Under each motor of a spraying drone a straight rod carries the nozzle clear of the arm. Heights are from the rod's lower end.

- Above, a round socket with a 16.1 mm bore takes the rod from 129.5 mm up to its floor at 177.5. The rod is glued in.
- Below, the nozzle's collar grips 16 mm over the last 12 mm. Its hose port, 11 mm across, stands inside the rod to the same height.
- A 6 mm hose comes down from the arm at 45 degrees, enters the rod's inboard side about 50 mm up and runs down inside to that port.
- A branch may push 80 N sideways at the nozzle's tip, 84 mm below the rod.
- Crop chemicals wet it inside and out.
- 2,000 a year.

A hollow rod can carry the nozzle and protect the hose at once. Standard 16 x 1 mm tube in 6061-T6 fits both the socket and the collar, and its 14 mm bore clears the 11 mm port. It is sawn to 177.5 mm, drilled once and anodised.

The hose hole is 8 mm, centred 50 mm up, and leans 45 degrees so that the hose enters in line and turns down without a kink. It goes through one wall only.

With 80 N at the tip, the lever to the socket's mouth is 213.5 mm. That makes 17 N m on 166 mm³, or 103 MPa. At the hole the moment is smaller, but so is the section, and a push along the arm gives about 112 MPa there. Both are under half of the alloy's yield. The hole's edge sees more locally, so it should be deburred and the rod tested there.

The model, in OpenSCAD:

```openscad
// Nozzle rod. Its Z = 0 is its lower end, and its X points outboard. ROD_END, ROD_HOLE_Z, POD_FLOOR and ROD_TOP are heights from the arm's axis.

$fn = 96;
eps = 0.01;

SPLIT = 0.5;  // half the slit of the clamp that holds the motor's pod on the arm
POD_DEEP = 32;
ROD_BOSS_H = 10;
ROD_D = 16;
ROD_WALL = 1;
ROD_END = -232;
ROD_SOCKET_L = 60;
ROD_SEAT = 48;
// the hose goes in here, and down inside the rod
ROD_HOLE_Z = -182;
ROD_HOLE_D = 8;
ROD_HOLE_LEAN = 45;
POD_FLOOR = -SPLIT - POD_DEEP;
ROD_TOP = POD_FLOOR - ROD_BOSS_H - ROD_SOCKET_L + ROD_SEAT;

module tube(d, wall, length) {
    difference() {
        cylinder(d = d, h = length);
        translate([0, 0, -eps])
            cylinder(r = d / 2 - wall, h = length + 2 * eps);
    }
}

ROD_HOLE_DEEP = 8;

module rod() {
    difference() {
        tube(ROD_D, ROD_WALL, ROD_TOP - ROD_END);
        translate([-ROD_D / 2, 0, ROD_HOLE_Z - ROD_END])
            rotate([0, -ROD_HOLE_LEAN, 0])  // its Z points out of the rod
                cylinder(d = ROD_HOLE_D, h = 2 * ROD_HOLE_DEEP, center = true);
    }
}

rod();
```
